An operator's target spotlight needs a firm arm at the front of a wire bonder. Datum: where the fixing bolt's axis crosses the arm's own axis; x forward.

- The frame offers a round groove for a 27 mm diameter, running from x −19 to +34. An M8 thread stands square to it at x 0, with its mouth at the groove's bottom.
- Further forward the arm passes through a 27.6 mm hole in the front cover, whose collar ends at x 74.
- The spotlight clamps on a spigot, 16 mm in diameter and 15 mm long, whose shoulder lies at x 161.
- The arm should be adjustable at least 20 mm backward.

The lamp weighs up to 0.5 kg, but people will also lean on the end with 100 N. Nothing should stick out where hands pass. The surface is handled and wiped with alcohol. We build 200 a year.

The groove and the cover fix the diameter, so ground 27 mm bar can be used as it comes. I choose 303 stainless, because it is handled and wiped and needs no paint that the groove would scrape. The ends are turned and the slot is milled.

The bar is 179 mm long, plus the 16 × 15 mm spigot. It is weakest across the bolt's slot, where a section modulus of about 520 mm³ is left. Leaning outward on the spigot gives 100 × 168.5 = 16,850 N mm there, so 32 MPa.

The bolt passes through a 9 mm slot that lets the rod move 24 mm back and 2 mm forward. From outside, an 18 mm wide slot goes down to a flat 3.5 mm from the axis. Washer and head together are 9.6 mm high, so they end 13.1 mm from the axis, within the rod's half width of 13.5 mm.

There is also an M5 hole in the outer side, 17 mm behind the spigot's shoulder.

The model, in build123d:

```python
"""Right rod. The brief's datum lies at x = -166 here, and +y is the outer side."""

import math
from build123d import *

def sin(angle):
    return math.sin(math.radians(angle))


def cos(angle):
    return math.cos(math.radians(angle))


def polar(radius, angle, centre=(0, 0)):
    return centre[0] + radius * cos(angle), centre[1] + radius * sin(angle)


LEFT, RIGHT = SIDES = (-1, 1)
CLEAR = {2: 2.4, 2.5: 2.9, 3: 3.4, 4: 4.5, 5: 5.5, 6: 6.6, 8: 9}  # ISO 273, medium
PITCH = {2: 0.4, 2.5: 0.45, 3: 0.5, 4: 0.7, 5: 0.8, 6: 1, 7: 0.75, 8: 1.25, 9: 0.75, 12: 1, 14: 1, 18: 1}  # coarse, but fine at 7 and from 9 up
DRILL_POINT = 0.3  # of its diameter, at 118 degrees
ROD_D = 27
ROD_Y = 26.5
ROD_BACK, ROD_ENDS, ROD_BOLT_X, ROD_SEAT_Y = -184, (3, -5), -166, 30
ADD = Mode.ADD
CUT = Mode.SUBTRACT
X, Y, Z = (1, 0, 0), (0, 1, 0), (0, 0, 1)
WAYS = {"x": X, "y": Y, "z": Z}


def across(axis, at):
    return {"x": Plane.YZ.offset(at), "y": Plane.XZ.offset(-at), "z": Plane.XY.offset(at)}[axis]


def outline(points):
    """A polygon; a third number rounds that corner."""
    with BuildSketch() as sketch:
        Polygon(*[p[:2] for p in points], align=None)
        for p in points:
            if len(p) > 2:
                fillet(sketch.vertices().sort_by_distance((*p[:2], 0))[0], p[2])
    return sketch.sketch


def discs(d, places=((0, 0),)):
    with BuildSketch() as sketch:
        with Locations(*places):
            Circle(d / 2)
    return sketch.sketch


def lever(*eyes):
    """Circles (u, v, radius), each joined to the next by its tangents."""
    with BuildSketch() as sketch:
        for (*a, ra), (*b, rb) in zip(eyes, eyes[1:]):
            way, flare = math.degrees(math.atan2(b[1] - a[1], b[0] - a[0])), math.degrees(math.acos((ra - rb) / math.dist(a, b)))
            with BuildLine():
                ThreePointArc(polar(ra, way + flare, a), polar(ra, way + 180, a), polar(ra, way - flare, a))
                Line(polar(ra, way - flare, a), polar(rb, way - flare, b))
                ThreePointArc(polar(rb, way - flare, b), polar(rb, way, b), polar(rb, way + flare, b))
                Line(polar(rb, way + flare, b), polar(ra, way + flare, a))
            make_face()
    return sketch.sketch


def pull(sketch, axis, span, mode=ADD):
    extrude(across(axis, min(span)) * sketch, amount=max(span) - min(span), dir=WAYS[axis], mode=mode)


def boss(d, axis, span, places=((0, 0),)):
    pull(discs(d, places), axis, span)


def holes(d, axis, span, places=((0, 0),)):
    pull(discs(d, places), axis, span, CUT)


def drilled(d, axis, span, places=((0, 0),)):
    """Blind holes from span[0] to span[1], and the drill's point beyond."""
    mouth, end = span
    depth, turn = abs(end - mouth), Rot(180 * ((end > mouth) == (axis == "y")), 0, 0)
    drill = revolve(Plane.XZ * outline([(0, 0), (d / 2, 0), (d / 2, depth), (0, depth + DRILL_POINT * d)]), Axis.Z, mode=Mode.PRIVATE)
    add([across(axis, mouth) * Pos(place) * turn * drill for place in places], mode=CUT)


def tapped(d, axis, span, places=((0, 0),)):
    """Blind threads; the core hole runs on for three pitches."""
    mouth, end = span
    holes(d, axis, span, places)
    drilled(d - PITCH[d], axis, (mouth, end + math.copysign(3 * PITCH[d], end - mouth)), places)


def half(size):
    return -size / 2, size / 2


def support_rod(side, end):
    """Along x, about its axis."""
    slot = lambda width: lever((ROD_BOLT_X - 2, 0, width / 2), (ROD_BOLT_X + 24, 0, width / 2))
    with BuildPart() as part:
        boss(ROD_D, "x", (ROD_BACK, end))
        chamfer(part.edges().filter_by(GeomType.CIRCLE), 0.8)
        pull(slot(CLEAR[8]), "y", half(ROD_D), CUT)
        pull(slot(18), "y", (side * (ROD_SEAT_Y - ROD_Y), side * ROD_D), CUT)
    return part.part


with BuildPart() as part:
    add(support_rod(RIGHT, ROD_ENDS[1]))
    boss(16, "x", (ROD_ENDS[1], ROD_ENDS[1] + 15))  # takes a target spotlight
    chamfer(part.faces().sort_by(Axis.X)[-1].edges(), 1)
    tapped(5, "y", (ROD_D / 2, 5), [(-22, 0)])

result = part.part
```
